Process gas (argon, oxygen or nitrogen, up to 50 sccm) enters an ion source at its base and is needed at a distribution plate above. Design the line between the two.

- Both ends go into compression fittings for 3.18 mm tube, which face each other. Each takes 12.7 mm of straight tube.
- From the lower fitting's seat, the upper seat is 46.5 mm higher. Its axis is parallel, but 5 mm nearer to the source's centre line.
- The two seats move apart by up to 0.1 mm more than the line itself grows. The line must not yield.
- A 19 mm magnet stands on the centre line, 25 mm from the lower fitting's axis. Don't touch it or disturb its field.
- To one side, at right angles to that offset, 30 mm is free.
- Free bore of 1.5 mm or more, in vacuum at several hundred degrees.

Yearly need: 150.

A straight tube can't do this job. Between the fittings only 46.5 − 2 × 12.7 = 21.1 mm of it is free. Stretched by 0.1 mm over that length it would strain about 0.5 %, over four times what annealed 304 takes before it yields. I therefore bend one full loop into the line, which opens and closes instead. Its bending stress is then about 0.1 × 190,000 × 3.18 / (2π × 10²) = 96 MPa.

The tube is 3.18 mm 304 with a 0.7 mm wall, so the bore is 1.78 mm. It is nonmagnetic and suits the fittings' ferrules.

The loop's centreline radius is 10 mm, just over three tube diameters. It stands out to the free side and reaches 21.6 mm from the fittings' axes. Its pitch is 5 mm, so the loop itself makes the offset between the fittings and no further bend is needed. Where the tube passes itself, 1.6 mm stays open.

Each end is straight for 23.25 mm. The fitting takes 12.7 mm of that, so the ferrules grip well clear of the bend.

The part in CadQuery (millimetres):

```python
"""Gas tube. Straight ends along z, and one loop that takes up growth."""

import cadquery as cq

FITTING_SEAT = 6
HEIGHT = 164
SOCKET_T = 12.5
PLUG_T = 25
TALL = 5
ANODE_SUNK = 22
ANODE_H = 21
ANODE_FOOT_H = 5
BACK_T = 9
HUB_T = 16
TUBE_D, TUBE_WALL, LOOP_R, LOOP_PITCH = 3.18, 0.7, 10, 5
PLUG_TOP = SOCKET_T + PLUG_T
ANODE_Z = HEIGHT - ANODE_SUNK - ANODE_H
BACK_TOP = ANODE_Z + ANODE_FOOT_H
PLATE_TOP = BACK_TOP - BACK_T - TALL
HUB_Z = PLATE_TOP - HUB_T
TUBE_L = HUB_Z - PLUG_TOP - 2 * FITTING_SEAT

loop_plane = cq.Plane(origin=(0, LOOP_R, TUBE_L / 2), xDir=(0, -1, 0), normal=(-1, 0, 0))
loop = cq.Wire.makeHelix(LOOP_PITCH, LOOP_PITCH, LOOP_R).moved(loop_plane.location)
section = cq.Sketch().circle(TUBE_D / 2).circle(TUBE_D / 2 - TUBE_WALL, mode="s")

start = cq.Workplane("XY", origin=(0, 0, TUBE_L / 2))
end = cq.Workplane("XY", origin=(-LOOP_PITCH, 0, TUBE_L / 2))
tube = (
    start.placeSketch(section).sweep(loop, isFrenet=True, combine=False)
    .union(start.placeSketch(section).extrude(-TUBE_L / 2, combine=False))
    .union(end.placeSketch(section).extrude(TUBE_L / 2, combine=False))
)

result = tube
```
